This bar carries a stereo card along a viewer's rail, so that the user can focus.

- Card: 178 x 89 x 1 mm, standing upright on the bar, as low as practical.
- Rail: maple tongue 32 mm wide and 5 mm thick, grain lengthwise. The bar straddles it from above and slides off its end.
- Below the rail a flat spring screws to the bar, with 2 x 8 mm screws 23 mm each side of centre. It needs 1 mm between the rail's underside and the bar's. While the bar is being put on, the spring lifts the rail by 0.9 mm.
- Card loops: 1.5 mm wire legs, 80 mm each side of centre, 5 mm apart across the bar, entering from above.
- A finger may press on one end with 5 N.
- Heated rooms, damp in summer.
- 30,000 a year.

Cherry, routed and drilled, with the grain along the bar. The groove's width then hardly changes with the seasons, while the rail's tongue may swell by about 0.45 mm. So the groove is 32.5 mm wide, and 6 mm deep to leave the spring its 1 mm.

A 10 mm bar keeps 4 mm over the groove, and the card stands just that far above the rail. With 5 N on one end this bridge sees about 5 x 73 / (26 x 4²/6) = 5 MPa, nearer 6 with its lower edges chamfered, which is little for cherry.

The groove's mouths are chamfered 2 mm, more than the spring's 0.9 mm lift, so the rail's end finds its way in.

The bar is as long as the card. It is 26 mm wide in the middle for guidance and tapers to 14 mm at the ends to save weight. Wire holes are 1.4 mm for a press fit and 8 mm deep, which leaves 2 mm below them.

The model, in CadQuery:

```python
"""Crossbar. It lies along x, its underside on z = 0."""

import cadquery as cq

SHORT_SCREW = (2, 8)
PILOT = {2: 1.4, 2.5: 1.8}
PILOT_SHORT = 8
TONGUE_W = 32
BAR_L, BAR_W, BAR_END_W, BAR_MIDDLE, BAR_T = 178, 26, 14, 60, 10
GROOVE_W, GROOVE_DEPTH, LEAD_IN = TONGUE_W + 0.5, 6, 2
WIRE_HOLE = 1.4
WIRE_Y = 80
WIRE_IN = 8
WIRE_GAP = 5
SPRING_PITCH = 46

BAR_EDGE = [(-BAR_L / 2, BAR_END_W / 2), (-BAR_MIDDLE / 2, BAR_W / 2), (BAR_MIDDLE / 2, BAR_W / 2), (BAR_L / 2, BAR_END_W / 2)]

bar = (
    cq.Workplane("XY")
    .polyline(BAR_EDGE + [(x, -y) for x, y in reversed(BAR_EDGE)])
    .close()
    .extrude(BAR_T)
    .edges("|Z and (not <X) and (not >X)")
    .fillet(100)
    .edges("|Z and (<X or >X)")
    .fillet(2)
)

# the groove across the underside, with a lead-in at both mouths
bar = bar.cut(cq.Workplane("XY").box(GROOVE_W, 2 * BAR_W, 2 * GROOVE_DEPTH))
bar = (
    bar.edges(cq.selectors.BoxSelector((-GROOVE_W / 2 - 0.01, -BAR_W, 0.01), (GROOVE_W / 2 + 0.01, BAR_W, BAR_T - 0.01)))
    .edges("not |Y")
    .chamfer(LEAD_IN)
)

# spring screw pilots from below, wire holes from above
pilots = cq.Workplane("XY").rarray(SPRING_PITCH, 1, 2, 1).circle(PILOT[SHORT_SCREW[0]] / 2).extrude(PILOT_SHORT)
wire_holes = (
    cq.Workplane("XY", origin=(0, 0, BAR_T))
    .rarray(2 * WIRE_Y, WIRE_GAP, 2, 2)
    .circle(WIRE_HOLE / 2)
    .extrude(-WIRE_IN)
)

result = bar.cut(pilots).cut(wire_holes)
```
